A glazed sliding door, 688 high and 22 thick, needs its left upright, by which people also push it with up to 20 N. The door weighs 5 kg, and a second door passes 3 mm away; with this one fully open, the other's edge stops 47 mm from this upright's outer edge. Heights run from the foot. The rails, 55 high at the bottom and 37 at the top, have a 12 mm bevel along the glass, 4 deep, and central tenons 7.8 thick and 40 long, 43 and 25 high. The pane in its rubber channel is 7 thick and 460 wide, in a door 540 wide, and goes in from behind with 8 mm beads. Each sideboard has two such doors, so 1,000 uprights a year.

With 3 mm between the doors a handle can't project, so the grip is a recess: 100 × 18 mm, 12 deep, with a rounded floor and 10 mm of oak left behind it. It lies 15 to 33 mm from the outer edge, which keeps it 14 mm clear of the other door.

The stile is an oak moulding, 52 wide. Its section has the same bevel as the rails and a rebate behind, 12 wide and 15 deep, for channel and bead; 7 mm of wood stays between recess and rebate. One section along the whole length suits a moulder.

Each end gets an open slot 8 mm wide, about a third of the thickness, 43 deep below and 25 above, with 7 mm cheeks. Tenons glued on both faces keep the frame square. The bevel's corners are mitred to meet the rails'.

CAD program (CadQuery, mm):

```python
"""Left stile."""

import cadquery as cq

HEIGHT = 930
CLEARANCE = 185
PANEL = 25
CASE_H = HEIGHT - CLEARANCE
INNER_H = CASE_H - 2 * PANEL
STILE = 52
TOP_RAIL = 37
BOTTOM_RAIL = 55
STICKING = 12
LIFT = 6
RECESS_L = 100
RECESS_W = 18
RECESS_Y = 24
DOOR_T = 22
CHEEK = 7
STICKING_DEPTH = 4
ARRIS = 1
SILL_GAP = 1
RECESS_DEPTH = 12
RECESS_R = 5
DOOR_H = INNER_H - LIFT - SILL_GAP
SIGHT_H = DOOR_H - TOP_RAIL - BOTTOM_RAIL
SIGHT_MID, STILE_FLAT = BOTTOM_RAIL + SIGHT_H / 2, STILE - STICKING


def frame_section(width):
    """Moulding of stiles and rails, from the outer edge y = 0 to the glass: bevel in front, rebate behind."""
    flat, lip = width - STICKING, DOOR_T - CHEEK
    inner = [(flat, 0), (flat, lip), (width, lip), (width, DOOR_T - STICKING_DEPTH), (flat, DOOR_T)]
    return inner + [(ARRIS, DOOR_T), (0, DOOR_T - ARRIS), (0, ARRIS), (ARRIS, 0)]


def stile(hand):
    """From its foot at x = 0: bridle slots, the bevel mitred to meet the rails', and a finger recess."""
    bar = (
        cq.Workplane("YZ")
        .polyline([(hand * y, z) for y, z in frame_section(STILE)])
        .close()
        .extrude(DOOR_H)
    )
    for end, way, rail in ((0, 1, BOTTOM_RAIL), (DOOR_H, -1, TOP_RAIL)):
        root, corner = end + way * (rail - STICKING), end + way * rail
        bridle = (
            cq.Workplane("XY", origin=((end + root) / 2, hand * STILE / 2, DOOR_T / 2))
            .box(rail - STICKING, STILE, DOOR_T - 2 * CHEEK)
        )
        mitre = (
            cq.Workplane("XY")
            .polyline([(end, hand * STILE_FLAT), (root, hand * STILE_FLAT), (corner, hand * STILE), (end, hand * STILE)])
            .close()
            .extrude(DOOR_T)
        )
        bar = bar.cut(bridle).cut(mitre)
    recess = (
        cq.Workplane("XY", origin=(SIGHT_MID, hand * RECESS_Y, DOOR_T - RECESS_DEPTH))
        .slot2D(RECESS_L, RECESS_W)
        .extrude(RECESS_DEPTH)
        .faces("<Z")
        .edges()
        .fillet(RECESS_R)
    )
    return bar.cut(recess)


result = stile(-1)
```
